At the nose of an inspection drone, a stereo camera has to stand above a lidar, with a lamp on each side. One bracket should hold camera and lamps; 20 a year.

The datum is on the deck's top face, below the middle of the camera's back. x is sideways, y rearward, z up. The camera is 108 x 24.5 x 12.5 mm and weighs 55 g. Its back is at y 0, with M3 threads at x ±25, z 21.5. The lidar is 28 mm wide and 8 mm high, on the deck from y -13 to 11, and must come out by itself.

The deck has M3 threads at x ±24, y 10 and x ±35, y 21. The lamps are flat bars, 24 x 5 mm, facing forward. They need a backing at y -11.5, centred at x ±27, z 6. Two leads, 0.8 mm thick, leave the middle of each lamp's back. Landings reach 18 g, and the rotors shake the deck.

The lidar occupies the middle, so the bracket straddles it like a gate, with an opening 29 mm wide and 8.5 mm high. That leaves 0.5 mm at each side and above.

A landing puts 0.055 x 9.81 x 18 = 9.7 N on the camera, 21.5 mm up. The two legs beside the gate, 7.5 x 3 mm each, would see 9.7 x 21.5 / 22.5 = 9.3 MPa on their own. Triangular webs, 2.5 mm thick, run from the feet up to the camera's screw height and stiffen them against the rotors' shaking.

Each foot is 2 mm thick and takes two M3 screws. A wing on each side, 5 mm high, reaches forward to y -11.5 as the lamp's backing. A slot of 24 x 10 mm opens the middle of the upright.

Upright, feet and webs stand at right angles to each other, so sintered PA12 in one piece replaces a bent and joined assembly.

CAD program (build123d, mm):

```python
"""Camera bracket. An upright for the camera that straddles the lidar, with a foot and a head lamp's wing on each side; z = 0 is its underside, and the camera's back, the brief's y 0, is at y = -95 here."""

from build123d import *

SIDES = (1, -1)
CLEAR_M3 = 3.4
ROTOR_OFFSET = 54.5
FRAME_Z, FRAME_T = 46, 3
DECK_Z = FRAME_Z + FRAME_T
NOSE_Y = -2 * ROTOR_OFFSET
CAMERA_Y, CAMERA_Z, CAMERA_SCREWS = -95, 70.5, 50  # the middle of its back
BRACKET_T, BRACKET_FOOT, BRACKET_TOP, BRACKET_FOOT_T = 3, 44, 60, 2
BRACKET_SCREWS = [(sx * x, NOSE_Y + x) for sx in SIDES for x in (24, 35)]  # at the deck's M3 threads
LIDAR_W = 28
LIDAR_H = 8
HEAD_LAMP_W, HEAD_LAMP_H, HEAD_LAMP_X, HEAD_LAMP_Y, HEAD_LAMP_Z = 24, 5, 27, -106.5, 55  # one on each side of the lidar
UP = (Align.CENTER, Align.CENTER, Align.MIN)

height, lamp, gate, screw_at = CAMERA_Z - DECK_Z, HEAD_LAMP_Z - DECK_Z, LIDAR_W / 2 + 0.5, BRACKET_SCREWS[1]
with BuildPart() as p:
    with BuildSketch() as plan:
        Polygon((gate, CAMERA_Y - 1.5), (BRACKET_FOOT / 2, CAMERA_Y - 1.5), (screw_at[0] + 6, screw_at[1]), (screw_at[0], screw_at[1] + 6), (gate, CAMERA_Y + 14), align=None)
        fillet(plan.vertices().sort_by(Axis.X)[2:], 3)
        with Locations(*BRACKET_SCREWS[:2]):
            Circle(CLEAR_M3 / 2, mode=Mode.SUBTRACT)
    extrude(amount=BRACKET_FOOT_T)
    with BuildSketch(Plane.XZ.offset(-CAMERA_Y)) as upright:
        Polygon((gate, 0), (BRACKET_FOOT / 2, 0), (BRACKET_FOOT / 2, LIDAR_H), (BRACKET_TOP / 2, height - 6), (BRACKET_TOP / 2, height + 6), (0, height + 6),
                (0, LIDAR_H + 0.5), (gate, LIDAR_H + 0.5), align=None)
        fillet(upright.vertices().sort_by_distance((BRACKET_TOP, 2 * height, 0))[0], 4)
        with Locations((CAMERA_SCREWS / 2, height)):
            Circle(CLEAR_M3 / 2, mode=Mode.SUBTRACT)
        with Locations((0, height - 3)):
            SlotOverall(24, 10, mode=Mode.SUBTRACT)
    extrude(amount=-BRACKET_T)
    with BuildSketch(Plane.YZ.offset(gate + 1.5)):
        Polygon((CAMERA_Y + BRACKET_T, BRACKET_FOOT_T), (CAMERA_Y + 13, BRACKET_FOOT_T), (CAMERA_Y + BRACKET_T, height), align=None)
    extrude(amount=2.5)
    # The lamp's wing
    with BuildSketch(Plane.XY.offset(lamp)):
        tip, root = HEAD_LAMP_X + HEAD_LAMP_W / 2, BRACKET_FOOT / 2 - 2
        Polygon((gate, HEAD_LAMP_Y), (tip, HEAD_LAMP_Y), (tip, HEAD_LAMP_Y + 2), (root, HEAD_LAMP_Y + 4), (root, CAMERA_Y), (gate, CAMERA_Y), align=None)
    extrude(amount=HEAD_LAMP_H / 2, both=True)
    with Locations(Plane((HEAD_LAMP_X, HEAD_LAMP_Y, lamp), z_dir=(0, 1, 0))):
        Cylinder(1.2, 5, align=UP, mode=Mode.SUBTRACT)
    mirror(about=Plane.YZ)

result = p.part
```
